In a seam welder for ducts from 100 mm across, two of these electrode wheels, one inside the duct and one outside, squeeze the lap with 2500 N; 120 are needed a year. Each turns at 8 rpm in a fork 30 mm wide and passes 6.7 kA to a copper wire of 2.0 to 2.2 mm, whose middle runs on a radius of 41 mm. It surrounds a fixed, water-cooled disc, 54 mm across and 7 mm wide, with 0.5 mm of liquid gallium-indium-tin all round; to one side of the disc it holds an O-ring of 20 x 1.5 on a 20 mm land, then an insulating bearing sleeve, 33 mm across, from 6.7 mm off the disc's middle outward, and on the other side a cover with an M62 x 1 thread, which seats 4 mm off that middle and carries the second bearing.

The wheel carries current and heat from the wire to the liquid metal, and bears the weld force while hot. CuCr1Zr conducts well and stays hard when warm. Gallium attacks copper, so the wetted faces get 25 micrometres of nickel.

The groove is 1 mm deep, so half of a 2 mm wire stands out. The flanks close in to 14 mm at the rim because of the smallest duct. Its wall falls 2.1 mm at 14.5 mm from the middle and would touch a full-width rim; at 7 mm it falls only 0.5 mm.

The cavity is 55 mm across and 8 mm wide, which gives the 0.5 mm gap. It opens to one side through the 62 mm thread, so the disc can go in. Between cavity and groove 12.5 mm of copper remain.

The seal's recess is 22.7 mm across, which squeezes the cord by a tenth. It is turned in one chucking with the sleeve's seat, so the seal runs true to the bearing.

The part in FreeCAD (millimetres):

```python
"""Wheel."""

import FreeCAD as App
import Part
from FreeCAD import Vector

WIRE = 2
WHEEL_R = 41
WHEEL_HALF, WHEEL_RIM, WHEEL_HUB, WHEEL_GROOVE = 14.5, 7, 24, 2.2  # half widths; radius; the groove takes wire of 2.0 to 2.2
STATOR = (54, 7)
METAL_GAP = 0.5
CAVITY = (STATOR[0] / 2 + METAL_GAP, STATOR[1] / 2 + METAL_GAP)
SEAL_LAND = 20
SEAL_Z = (4.8, 6.7)
SLEEVE_D = 33
TURNING_SEAL_ROOM = 1.35
COVER_THREAD = (62, 1)


def turned(profile):
    """A profile of (radius, z) revolved about z."""
    points = [Vector(r, 0, z) for r, z in profile]
    face = Part.Face(Part.makePolygon(points + points[:1]))
    return face.revolve(Vector(0, 0, 0), Vector(0, 0, 1), 360)


def steps_outline(start, steps, edge, way):
    """Radius and z along steps of (diameter, end), with the standing edges chamfered; way is 1 outside and -1 in a bore."""
    outline, sizes = [], [None, *[d for d, _ in steps], None]
    for before, (d, end), after in zip(sizes, steps, sizes[2:]):
        first, last = (edge and (other is None or way * (d - other) > 3 * edge) for other in (before, after))
        outline += [(d / 2 - way * edge, start), (d / 2, start + edge)] if first else [(d / 2, start)]
        outline += [(d / 2, end - edge), (d / 2 - way * edge, end)] if last else [(d / 2, end)]
        start = end
    return outline


def wheel_side(r):
    """The wheel's half width at a radius."""
    return WHEEL_HALF - (WHEEL_HALF - WHEEL_RIM) * (r - WHEEL_HUB) / (WHEEL_R - WHEEL_HUB)


def wheel_hub():  # lip, the seal's recess and the seat of the bearing's sleeve
    return steps_outline(CAVITY[1], [(SEAL_LAND + 0.4, SEAL_Z[0]), (SEAL_LAND + 2 * TURNING_SEAL_ROOM, SEAL_Z[1]), (SLEEVE_D, WHEEL_HALF)], 0.2, -1)


(r, z), thread = CAVITY, COVER_THREAD[0] / 2
outside = [(WHEEL_HUB, WHEEL_HALF), (WHEEL_R, WHEEL_RIM), (WHEEL_R, -WHEEL_RIM), (thread, -wheel_side(thread))]
cavity = [(thread, -z - 2), (thread + 0.2, -z - 2), (thread + 0.2, -z), (r, -z), (r, z)]
wheel = turned(outside + cavity + wheel_hub())
rim_edges = [e for e in wheel.Edges if isinstance(e.Curve, Part.Circle) and abs(e.Curve.Radius - WHEEL_R) < 1e-4]
wheel = wheel.makeFillet(4.5, rim_edges)
groove = Part.makeTorus(WHEEL_R + (WHEEL_GROOVE - WIRE) / 2, WHEEL_GROOVE / 2)

result = wheel.cut(groove)
Part.show(result)
```
